A spraying drone's compass is set on the ground with a gauge that stands upright at the front of the body. This part holds the gauge.

- Datum: outer face of the upright front wall, at mid-width, level with the underside of the top plate.
- The wall is 2 mm thick and has a 3.2 mm hole 11 mm below the datum, for one M3 screw with a nut inside.
- It also has an unused 5 mm hole, centred 17.5 mm below the datum, which should be covered.
- The top plate reaches 10 mm out from the wall; the gauge must pass its edge.
- The gauge's tongue is round-ended, 8.8 × 3 mm and 5 mm long, and points down, with its long side parallel to the wall.
- Hand load about 10 N; nothing stands in it during flight.
- The part must not turn on its single screw.
- Outdoors, with chemical drift. 200 a year.

One screw has to hold the part square, so I make it a block whose flat top lies against the underside of the top plate. That contact stops it from turning.

The block is milled from 6061-T6 bar. At 200 a year a mould would not pay, and a bent sheet could not give the tongue a close pocket.

The slot is 9 × 3.2 mm, which leaves 0.1 mm all round the tongue, and 6 mm deep for its 5 mm. Its centre is 12.5 mm from the wall, so its near side clears the plate's edge by 0.9 mm. With 18 mm of depth, 3.9 mm of metal remains outside it.

The 3.4 mm screw hole runs straight through, 11 mm down, with 3.3 mm left under the slot. A height of 20 mm just covers the unused cable hole. The block is 29 mm wide.

The part in CadQuery (millimetres):

```python
"""Edge bracket. A slotted block on the front wall. Y runs out from the wall, and the top lies against the top plate."""

import cadquery as cq

M3_CLEAR = 3.4
GAP = 40
WALL_SCREW_Z = 9
BRACKET, BRACKET_SLOT, BRACKET_SLOT_Y, BRACKET_SLOT_DEEP = (29, 18, 20), (9, 3.2), 12.5, 6

screw_hole = (
    cq.Workplane("XZ", origin=(0, 0, WALL_SCREW_Z - GAP / 2))
    .circle(M3_CLEAR / 2)
    .extrude(-BRACKET[1])
)

result = (
    cq.Workplane("XY", origin=(0, 0, -BRACKET[2]))
    .box(*BRACKET, centered=(True, False, False))
    .faces(">Z")
    .workplane(origin=(0, BRACKET_SLOT_Y, 0))
    .slot2D(*BRACKET_SLOT)
    .cutBlind(-BRACKET_SLOT_DEEP)
    .cut(screw_hole)
)
```
